We need 100,000 covers a year to close the gear side of an outdoor servo, hold the upper ends of its shafts and mount it to a panel. With heights from the cover's rim and x from mid-length, it takes a 10 x 2.5 mm bearing at x -10.2, height 9.9 (290 N sideways), with a 5.98 mm shaft leaving through a 0.6 mm O-ring; pin bushes of 5 x 2 at x 1.0, height 9.1 (225 N) and 6 x 1.2 at x 10.3, height 9.9; and a 17.1 mm wheel on the bearing's axis, whose 2 mm wide lug, 7.2 mm in reach at heights 7.3 to 9.35, must stop 100 degrees either side of -x. The third wheel, 15 mm across, turns at x 1.0, heights 7.6 to 9.6; a dish in its top, 7.8 mm across and 0.8 mm deep, leaves room for the 5 mm bush and its boss. The body below is 40.2 x 19.8 mm, reaches into the rim with a spigot 0.6 mm high and six guides 1.7 mm high, and brings a 0.5 mm sealing cord and four 2 mm tapping screws on 35.5 x 15.1, 5.8 mm deep; the panel's face lies at height 0.5, with screws on 48.5 x 10 in bushes that need 4.4 mm holes.

The cover locates three shafts, so their seats belong in one moulding. PA6-GF30 is stiff enough and takes tapping screws directly.

The wheel sets the side walls: 19.8 mm outside less two walls of 1.1 leaves 17.6 for 17.1. The bearing's seat is 9.93 mm, a 0.07 press, and carries 290 / (9.93 x 2.2) = 13 MPa. Above it lies the O-ring's seat, 6.95 mm across.

Two posts stand down from the roof to meet the lug. They are cut back round the bearing so that it can still be pressed in.

The raised roof's inside stays between the screw posts, which lets the core draw straight. At the rim the sealing cord lies in a rebate open to the inside, because a 1.1 mm wall has no room for a second lip.

The tabs are 2.5 mm thick, each with a gusset. Slots 2.6 mm wide let the rubber bushes in from the ends.

CAD program (FreeCAD, mm):

```python
"""Top cover. Here z counts from the servo's underside: the cover's rim is at z = 26.6, and the case is widest at z = 5.6."""

import math

import FreeCAD as App
import Part
from FreeCAD import Vector

LENGTH, WIDTH, CORNER_R = 40.6, 20.2, 1.2
DRAFT = 0.5
LOWER_SEAM, UPPER_SEAM, SHOULDER_Z, ROOF_Z = 5.6, 26.6, 36.1, 38.6
EDGE_R = 0.25
ROOF_FOOT_R, ROOF_FOOT_X = 9.55, 16.7
ROOF_TOP_R, ROOF_TOP_X, ROOF_CORNER_R = 9.35, 14.5, 0.9
BOSS_STEPS, BOSS_DRAFT = ((13.8, 39.6), (11.3, 40.2)), 4  # diameter and top of each step
GROOVE_X, GROOVE_W, GROOVE_DEPTH, GROOVE_BOW_R, GROOVE_BLEND_R = 1.3, 1.0, 0.3, 2.8, 0.8
TAB_SPAN, TAB_W, TAB_Z, TAB_T, TAB_CORNER_R, TAB_ROOT = 54.2, 18.4, 27.1, 2.5, 0.3, 0.4
MOUNT_PITCH, MOUNT_D, MOUNT_SLOT = (48.5, 10.0), 4.4, 2.6  # standard servo mounting pattern
GUSSET_T, GUSSET_H = 1.1, 2.5
LABEL_T = 0.1
TOP_LABEL, TOP_LABEL_X, TOP_LABEL_R = (10.4, 16.6), 8.3, 0.8
OUTPUT_X = -10.2
CENTRE_X = OUTPUT_X + 11.2
MOTOR_X = CENTRE_X + 9.3  # the end pin stands over the motor
STOP_ANGLE = 100

WHEEL_3_TEETH, WHEEL_3_MODULE, WHEEL_3_SHIFT = 36, 0.4, -0.19
WHEEL_3_TIP_D = WHEEL_3_MODULE * (WHEEL_3_TEETH + 2 + 2 * WHEEL_3_SHIFT)
LEAD_IN = 0.3
WHEEL_1_Z, WHEEL_1_W, PINION_1_W = 27.85, 0.7, 1.85
WHEEL_2_Z = 28.8
PINION_2_W = 2.5
HUB_2_H = 5.0
WHEEL_3_W = 2.0
PINION_3_W = 3.8
DISH_DEPTH = 0.8
THRUST, END_PLAY = 0.1, 0.2  # a pinion stands out of its wheel as a thrust face
GEAR_3_Z = WHEEL_1_Z + WHEEL_1_W + PINION_1_W
WHEEL_3_Z = GEAR_3_Z + PINION_3_W
GEAR_3_TOP = WHEEL_3_Z + WHEEL_3_W - DISH_DEPTH + THRUST
PIN_BUSH, CENTRE_BUSH = (6.0, 1.2), (5.0, 2.0)  # diameter and length; the long one takes both meshes of gear 3
BUSH_TIGHT = 0.06
BUSH_WALL = 1.1
CENTRE_BUSH_Z = GEAR_3_TOP + END_PLAY
END_BUSH_Z = WHEEL_2_Z + HUB_2_H + PINION_2_W + END_PLAY
BEARING_D = 10.0
BEARING_W = 2.5
OUTER_RING_BORE = 8.8
UPPER_BEARING_Z = 36.5
COVER_SEAT_D = 9.93
LUG_W = 2.0
CASE_SCREW_PILOT = 1.7
CASE_SCREW_PITCH = (35.5, 15.1)
CASE_PILOT_L = 7.5
WALL = 1.2
TOP_WALL = 1.1
INSIDE_R = 0.3
FIT = 0.05
ROOM = 0.2
TOP_POST_R = 1.9
STOP_POST_T, STOP_POST_Z, SHAFT_HOLE_D = 3.0, 34.3, 6.2
SEAM_GROOVE = (0.62, 0.38)
SEAM_RING_R = 1.2
SEAM_LIP = 0.45  # each seam ring is stretched round the four screw posts, in a rebate behind this lip
SHAFT_RING_SEAT = (6.95, 0.7)
UP = Vector(0, 0, 1)


def lean(height, angle=DRAFT):
    return height * math.tan(math.radians(angle))


def corners(pitch):
    return [(sx * pitch[0] / 2, sy * pitch[1] / 2) for sx in (-1, 1) for sy in (-1, 1)]


TOP_INSET = lean(UPPER_SEAM - LOWER_SEAM)
LOWER_RING_INSET = SEAM_LIP + SEAM_GROOVE[0] / 2  # of the cord, from the widest outline
UPPER_RING_INSET = TOP_INSET + LOWER_RING_INSET
TOP_BUSHES = [(CENTRE_X, CENTRE_BUSH_Z, CENTRE_BUSH), (MOTOR_X, END_BUSH_Z, PIN_BUSH)]


def rounded(points, z):
    """A closed outline of square corners, from (x, y, radius) of each."""
    arcs = []
    for i, (x, y, r) in enumerate(points):
        corner = Vector(x, y, z)
        last, following = points[i - 1], points[(i + 1) % len(points)]
        back = (Vector(last[0], last[1], z) - corner).normalize()
        ahead = (Vector(following[0], following[1], z) - corner).normalize()
        middle = corner + (back + ahead) * (r * (1 - math.sqrt(0.5)))
        arcs.append((corner + back * r, middle, corner + ahead * r))
    edges = []
    for i, (start, middle, end) in enumerate(arcs):
        edges.append(Part.LineSegment(arcs[i - 1][2], start).toShape())
        edges.append(Part.Arc(start, middle, end).toShape())
    return Part.Wire(edges)


def rounded_rectangle(x, y, z, length, width, radius):
    signs = ((-1, -1), (1, -1), (1, 1), (-1, 1))
    return rounded([(x + sx * length / 2, y + sy * width / 2, radius) for sx, sy in signs], z)


def prism(wire, height):
    return Part.Face(wire).extrude(Vector(0, 0, height))


def loft(lower, upper):
    return Part.makeLoft([lower, upper], True, True)


def fillet_top(shape, radius):
    """Rounds all the edges of the top face."""
    top = max(v.Z for v in shape.Vertexes)
    return shape.makeFillet(radius, [e for e in shape.Edges if e.CenterOfMass.z > top - 0.01])


def footprint(z, inset=0.0):
    """The case's outline, set in from its widest."""
    return rounded_rectangle(0, 0, z, LENGTH - 2 * inset, WIDTH - 2 * inset, max(CORNER_R - inset, EDGE_R))


def room_plan(z, inset, post_r, root_r):
    """The room inside the wall, between the four screw posts."""
    wall_x, wall_y = LENGTH / 2 - inset, WIDTH / 2 - inset
    post_x, post_y = [pitch / 2 - post_r for pitch in CASE_SCREW_PITCH]
    quarter = [(wall_x, post_y, root_r), (post_x, post_y, post_r), (post_x, wall_y, root_r)]
    points = []
    for sx, sy in ((1, 1), (-1, 1), (-1, -1), (1, -1)):
        points += [(sx * x, sy * y, r) for x, y, r in quarter[::sx * sy]]
    return rounded(points, z)


def drafted_room(z, height, inset, post_r, root_r):
    """The room drawn up from its plan, narrowing on its way."""
    draft = lean(height)
    return loft(room_plan(z, inset, post_r, root_r),
                room_plan(z + height, inset + draft, post_r + draft, root_r - draft))


def roof_plan(z, radius, end_x):
    """The raised roof: round about the output, square at the far end."""
    r = ROOF_CORNER_R
    cut = r * (1 - math.sqrt(0.5))
    a, b = Vector(OUTPUT_X, radius, z), Vector(end_x - r, radius, z)
    c, d = Vector(end_x, radius - r, z), Vector(end_x, r - radius, z)
    e, f = Vector(end_x - r, -radius, z), Vector(OUTPUT_X, -radius, z)
    return Part.Wire([
        Part.LineSegment(a, b).toShape(),
        Part.Arc(b, Vector(end_x - cut, radius - cut, z), c).toShape(),
        Part.LineSegment(c, d).toShape(),
        Part.Arc(d, Vector(end_x - cut, cut - radius, z), e).toShape(),
        Part.LineSegment(e, f).toShape(),
        Part.Arc(f, Vector(OUTPUT_X - radius, 0, z), a).toShape(),
    ])


def roof_groove():
    """The groove across the roof, which bows round the centre pin."""
    bow_x, blend_x = GROOVE_X + GROOVE_W / 4, GROOVE_X - GROOVE_BLEND_R
    blend_y = math.sqrt((GROOVE_BOW_R + GROOVE_BLEND_R) ** 2 - (bow_x - blend_x) ** 2)
    turn = math.atan2(blend_y, bow_x - blend_x)
    banks = []
    for side in (1, -1):
        edge_x, bow_r = GROOVE_X - side * GROOVE_W / 2, GROOVE_BOW_R + side * GROOVE_W / 2
        blend_r = GROOVE_BLEND_R - side * GROOVE_W / 2
        half = [Vector(edge_x, WIDTH / 2, ROOF_Z)]
        for angle in (0, turn / 2, turn):
            half.append(Vector(blend_x + blend_r * math.cos(angle), blend_y - blend_r * math.sin(angle), ROOF_Z))
        bank = half + [Vector(bow_x - bow_r, 0, ROOF_Z)] + [Vector(p.x, -p.y, p.z) for p in half[::-1]]
        banks.append(bank[::side])
    edges = []
    for bank, following in zip(banks, banks[::-1]):
        edges += [
            Part.LineSegment(bank[0], bank[1]).toShape(),
            Part.Arc(bank[1], bank[2], bank[3]).toShape(),
            Part.Arc(bank[3], bank[4], bank[5]).toShape(),
            Part.Arc(bank[5], bank[6], bank[7]).toShape(),
            Part.LineSegment(bank[7], bank[8]).toShape(),
            Part.LineSegment(bank[8], following[0]).toShape(),
        ]
    return Part.Wire(edges)


def seam_rebate(z, inset, post_r):
    """The seat of a seam ring: open to the inside along the walls, and a groove round the screw posts."""
    half = SEAM_GROOVE[0] / 2
    inner = (LENGTH - 2 * (inset + half), WIDTH - 2 * (inset + half))
    post = [(size - pitch) / 2 + post_r + FIT for size, pitch in zip(inner, CASE_SCREW_PITCH)]
    rebate = prism(rounded_rectangle(0, 0, z, LENGTH - 2 * (inset - half), WIDTH - 2 * (inset - half),
                                     SEAM_RING_R + half), SEAM_GROOVE[1])
    return rebate.cut([prism(rounded_rectangle(x, y, z, post[0], post[1], SEAM_RING_R - half), SEAM_GROOVE[1])
                       for x, y in corners((inner[0] - post[0], inner[1] - post[1]))])


def stop_posts(height):
    """Two posts that the stop lug meets, clear of the bearing's way in and of the third wheel."""
    spread = lean(height, 2 * DRAFT)
    top = STOP_POST_Z + height
    clearances = [Part.makeCone(d / 2 + LEAD_IN + FIT, d / 2 + LEAD_IN + FIT - spread, height, Vector(x, 0, STOP_POST_Z))
                  for x, d in ((OUTPUT_X, BEARING_D), (CENTRE_X, WHEEL_3_TIP_D))]
    posts = []
    for side in (-1, 1):
        y, half = -side * (LUG_W + STOP_POST_T) / 2, STOP_POST_T / 2
        section = Part.makePolygon([Vector(0, y - half, STOP_POST_Z), Vector(0, y + half, STOP_POST_Z),
                                    Vector(0, y + half + spread, top), Vector(0, y - half - spread, top),
                                    Vector(0, y - half, STOP_POST_Z)])
        post = Part.Face(section).extrude(Vector(WIDTH, 0, 0))
        post = post.rotated(Vector(0, 0, 0), UP, 180 - side * STOP_ANGLE).translated(Vector(OUTPUT_X, 0, 0))
        posts.append(post.cut(clearances))
    return posts


def top_cover_room():
    """What the core forms in the top cover: the room for the gears, and the seats."""
    ceiling, boss_top = ROOF_Z - WALL, BOSS_STEPS[-1][1]
    inset, height = TOP_INSET + TOP_WALL, SHOULDER_Z - WALL - UPPER_SEAM
    room = fillet_top(drafted_room(UPPER_SEAM, height, inset, TOP_POST_R, 2 * INSIDE_R), INSIDE_R)
    # The room under the raised roof keeps inside the screw posts, so that the core draws
    trim = lean(height) + INSIDE_R * math.tan(math.radians((90 - DRAFT) / 2))
    between_posts = drafted_room(SHOULDER_Z - WALL, ROOF_Z - SHOULDER_Z + WALL,
                                 inset + trim, TOP_POST_R + trim, 2 * INSIDE_R - trim)
    under_roof = loft(roof_plan(SHOULDER_Z - WALL, ROOF_FOOT_R - WALL, ROOF_FOOT_X - WALL / 2),
                      roof_plan(ceiling, ROOF_TOP_R - WALL, ROOF_TOP_X - WALL / 2))
    room = room.fuse(fillet_top(under_roof, INSIDE_R).common(between_posts)).removeSplitter()
    # Bosses for the bearing and the bushes
    bosses = [Part.makeCone(BEARING_D / 2 + WALL - FIT, BEARING_D / 2 + WALL, ceiling - UPPER_BEARING_Z,
                            Vector(OUTPUT_X, 0, UPPER_BEARING_Z))]
    for x, z, (d, _) in TOP_BUSHES:
        bosses.append(Part.makeCone(d / 2 + BUSH_WALL - FIT, d / 2 + BUSH_WALL, ceiling - z, Vector(x, 0, z + THRUST)))
    room = room.cut(bosses + stop_posts(ceiling - STOP_POST_Z))
    # Bearing seat, relief for the inner ring, O-ring seat and shaft hole
    seat_top, ring_top = UPPER_BEARING_Z + BEARING_W, UPPER_BEARING_Z + BEARING_W + SHAFT_RING_SEAT[1]
    seat = [(0, UPPER_BEARING_Z), (COVER_SEAT_D + 2 * LEAD_IN, UPPER_BEARING_Z), (COVER_SEAT_D, UPPER_BEARING_Z + LEAD_IN),
            (COVER_SEAT_D, seat_top), (OUTER_RING_BORE, seat_top), (OUTER_RING_BORE - 2 * THRUST, seat_top + THRUST),
            (SHAFT_RING_SEAT[0], seat_top + THRUST), (SHAFT_RING_SEAT[0], ring_top), (SHAFT_HOLE_D, ring_top),
            (SHAFT_HOLE_D, boss_top), (0, boss_top)]
    section = Part.makePolygon([Vector(OUTPUT_X + d / 2, 0, z) for d, z in seat + seat[:1]])
    seats = [Part.Face(section).revolve(Vector(OUTPUT_X, 0, 0), UP, 360)]
    for x, z, (d, length) in TOP_BUSHES:
        seats.append(Part.makeCylinder((d - BUSH_TIGHT) / 2, length, Vector(x, 0, z)))
    # Pilot holes, and the seam ring's rebate, which the spigot of the body below closes
    for x, y in corners(CASE_SCREW_PITCH):
        seats.append(Part.makeCylinder(CASE_SCREW_PILOT / 2, CASE_PILOT_L, Vector(x, y, UPPER_SEAM)))
    seats.append(seam_rebate(UPPER_SEAM, UPPER_RING_INSET, TOP_POST_R))
    return room.fuse(seats).removeSplitter()


def mounting_tabs():
    """Both tabs, with their slotted holes."""
    tabs = Part.makeBox(TAB_SPAN, TAB_W, TAB_T, Vector(-TAB_SPAN / 2, -TAB_W / 2, TAB_Z))
    hole_x = MOUNT_PITCH[0] / 2
    slots = []
    for y in (-MOUNT_PITCH[1] / 2, MOUNT_PITCH[1] / 2):
        hole = Part.makeCylinder(MOUNT_D / 2, TAB_T, Vector(hole_x, y, TAB_Z))
        mouth = Part.makeBox(TAB_SPAN - MOUNT_PITCH[0], MOUNT_SLOT, TAB_T, Vector(hole_x, y - MOUNT_SLOT / 2, TAB_Z))
        slot = hole.fuse(mouth)
        slots += [slot, slot.rotated(Vector(0, 0, 0), UP, 180)]
    tabs = tabs.cut(slots).removeSplitter()
    upright = [e for e in tabs.Edges if e.BoundBox.ZLength > TAB_T / 2 and abs(e.CenterOfMass.x) > hole_x + 0.01]
    tabs = tabs.makeFillet(TAB_CORNER_R, upright)
    return fillet_top(tabs, TAB_CORNER_R / 2)


def rib(points, half_t):
    """A plate that stands across y = 0, from its (x, z) corners."""
    outline = Part.makePolygon([Vector(x, -half_t, z) for x, z in points + points[:1]])
    return Part.Face(outline).extrude(Vector(0, 2 * half_t, 0))


end_x, tab_top = LENGTH / 2 - TOP_INSET, TAB_Z + TAB_T
cover = loft(footprint(UPPER_SEAM, TOP_INSET), footprint(SHOULDER_Z, TOP_INSET + lean(SHOULDER_Z - UPPER_SEAM)))
cover = fillet_top(cover, EDGE_R / 2)
# Raised roof, its groove and the label's recess
roof = loft(roof_plan(SHOULDER_Z, ROOF_FOOT_R, ROOF_FOOT_X), roof_plan(ROOF_Z, ROOF_TOP_R, ROOF_TOP_X))
cover = cover.fuse(fillet_top(roof, EDGE_R)).removeSplitter()
label = rounded_rectangle(TOP_LABEL_X, 0, ROOF_Z, TOP_LABEL[0] + ROOM, TOP_LABEL[1] + ROOM, TOP_LABEL_R + ROOM / 2)
cover = cover.cut([prism(roof_groove(), -GROOVE_DEPTH), prism(label, -LABEL_T)])
# Stepped boss round the shaft
foot = ROOF_Z
for d, top in BOSS_STEPS:
    step = Part.makeCone(d / 2, d / 2 - lean(top - foot, BOSS_DRAFT), top - foot, Vector(OUTPUT_X, 0, foot))
    cover = cover.fuse(fillet_top(step, EDGE_R))
    foot = top
cover = cover.fuse(mounting_tabs())
# A gusset on each tab, and a bevel under its root
toe, heel = TAB_SPAN / 2 - EDGE_R, end_x - EDGE_R
gusset = rib([(-toe, tab_top), (toe, tab_top), (heel, tab_top + GUSSET_H), (-heel, tab_top + GUSSET_H)], GUSSET_T / 2)
toe, heel = end_x + TAB_ROOT - FIT, end_x - FIT
bevel = rib([(-toe, TAB_Z), (-heel, TAB_Z - TAB_ROOT), (heel, TAB_Z - TAB_ROOT), (toe, TAB_Z)], WIDTH / 2 - CORNER_R)
cover = cover.fuse([gusset, bevel]).removeSplitter()

result = cover.cut(top_cover_room()).removeSplitter()
Part.show(result)
```
